- Seals a sliding needle at up to 410 bar in a chromatograph; water, methanol, acetonitrile, salt buffers.
- Needle: 1.6 mm, polished stainless, strokes of up to 72 mm at 30 mm/s.
- Pocket: 6.0 mm bore, 3.7 mm between its floor (pressure side) and a spacer behind, whose bore is 1.65 mm.
- Two slit spring rings, 2.3 mm high and 0.2 mm thick, energise it: one 2.6 mm inside, pressing inward; one 4.6 mm outside, pressing outward.
- The needle has a side port with a 0.55 mm rim. It parks 0.6 mm from the seal's back and must be shut there.
- Friction counts: the drive allows about 30 N a seal.
- 1,200 a year.

Pressure should do the sealing, so the section is a U that opens toward the chamber. UHMW-PE slides well on polished steel, stands these solvents and needs no filler that would scratch the needle. At 1,200 a year it is turned from bar, with a light second cut to size the bore.

The bore is 1.4 mm, 0.2 under the needle, and the outer lip 6.28 mm, 0.28 over the pocket, so both spring rings are loaded once it is in place. The groove fits the rings: 2.6 to 4.6 mm across and 2.3 mm deep. It leaves walls of 0.6 mm inside and 0.7 to 0.8 mm outside, thin enough to follow needle and pocket.

Behind the groove 1.2 mm stays solid. The parked port lies in the middle of that, with about 0.3 mm of land on each side of its rim. The height is 3.5 mm, so 0.2 mm is left for pressure to get in over the lips. Friction has to be measured.

The part in OpenSCAD (millimetres):

```openscad
// Seal jacket. U-section jacket, drawn free: its bore is 0.2 under the needle and its lip 0.28 over the pocket, so that both bands are sprung.

$fn = 96;

EDGE = 0.3;  // broken edges and lead-ins
SLIP = 0.05;
JACKET_D = 6;
SEAL_HIGH = 3.5;
SEAL_BORE = 1.4;
SEAL_LIP = 6.28;
SEAL_GROOVE = [2.6, 4.6];
BAND_HIGH = 2.3;
eps = 0.01;

JACKET = [
    [JACKET_D - SLIP, 0],
    [JACKET_D - SLIP, SEAL_HIGH - BAND_HIGH],
    [SEAL_LIP, SEAL_HIGH - 1],
    [SEAL_LIP, SEAL_HIGH - EDGE],
    [JACKET_D - SLIP, SEAL_HIGH]
];

// Half section of a round piece about z.
module section(outline, bore = 0) {
    polygon([
        [bore / 2, outline[0][1]],
        for (p = outline) [p[0] / 2, p[1]],
        [bore / 2, outline[len(outline) - 1][1]]
    ]);
}

rotate_extrude()
    difference() {
        section(JACKET, SEAL_BORE);
        translate([SEAL_GROOVE[0] / 2, SEAL_HIGH - BAND_HIGH])
            square([(SEAL_GROOVE[1] - SEAL_GROOVE[0]) / 2, BAND_HIGH + eps]);
    }
```
